Background: a vacuum valve has an upright round barrel in which a plate moves up and down. A relief valve that protects the chamber from overpressure needs a connection on the barrel's side.

Requirements, from the barrel's axis:

- Barrel: outside Ø180, bore Ø175, with a side hole of Ø44.8 for this part, which is welded in.
- The moving plate is Ø168 and passes the hole. Nothing may stand in its way.
- Outer end: a KF40 flange to ISO 2861, with its centring ring and a two-part clamp 16 mm wide, closed by hand.
- Full KF40 bore of 40 mm, so that the relief valve isn't choked.
- High vacuum inside, at most 0.1 bar over the room when the valve opens.
- Quantity: 40 a year.

Flange and neck are one piece, turned and bored from 304 hollow bar. That saves a weld and keeps the sealing face square to the bore. The neck is Ø44.5 with the 40 mm bore, so its wall is 2.25 mm, close to the barrel's 2.5 mm, and both edges melt alike under the torch.

The inner end decides the shape. There are only 3.5 mm between the plate and the barrel's bore. A square end that reached the bore at its sides would stand 2.9 mm into that gap at its middle. So the end is milled to the bore's own radius of 87.5 and lies flush with it, which keeps the full 3.5 mm.

The flange's face is 146 mm from the axis, 56 mm outside the barrel. The clamp reaches 6 mm behind the face, and the other 50 mm are for fingers. The port is electropolished.

The model, in CadQuery:

```python
"""Spare port. Its end is coped flush with the barrel's bore, clear of the plate's way.

The flange's face is z = 0 and looks to +z; the barrel's upright axis runs along y here, at z = -146.
"""

from math import radians, tan
import cadquery as cq

KF = {16: (30, 17.2, 20, 16), 25: (40, 26.2, 28, 24), 40: (55, 41.2, 44.5, 40)}  # ISO 2861: outside, recess, tube, bore
KF_RIM = 3
KF_RECESS = 2.5
KF_SLOPE = tan(radians(15))
WALL = 2.5
BARREL_D = 180
BARREL_BORE = BARREL_D - 2 * WALL
POPPET_D = 168
SPARE_FACE = 146


def turned(*points):
    """Revolves (diameter, z) points about z."""
    return cq.Workplane("XZ").polyline([(d / 2, z) for d, z in points]).close().revolve(360, (0, 0), (0, 1))


def kf_stub(size, length):
    """A KF flange with its face on z = 0 and its tube below."""
    outside, recess, neck, clear = KF[size]
    return turned((recess, 0), (outside, 0), (outside, -KF_RIM), (neck, -KF_RIM - KF_SLOPE * (outside - neck) / 2), (neck, -length),
                  (clear, -length), (clear, -KF_RECESS), (recess, -KF_RECESS))


barrel_bore = cq.Workplane("XZ", origin=(0, 0, -SPARE_FACE)).circle(BARREL_BORE / 2).extrude(KF[40][0], both=True)
port = kf_stub(40, SPARE_FACE - POPPET_D / 2).cut(barrel_bore)

result = port
```
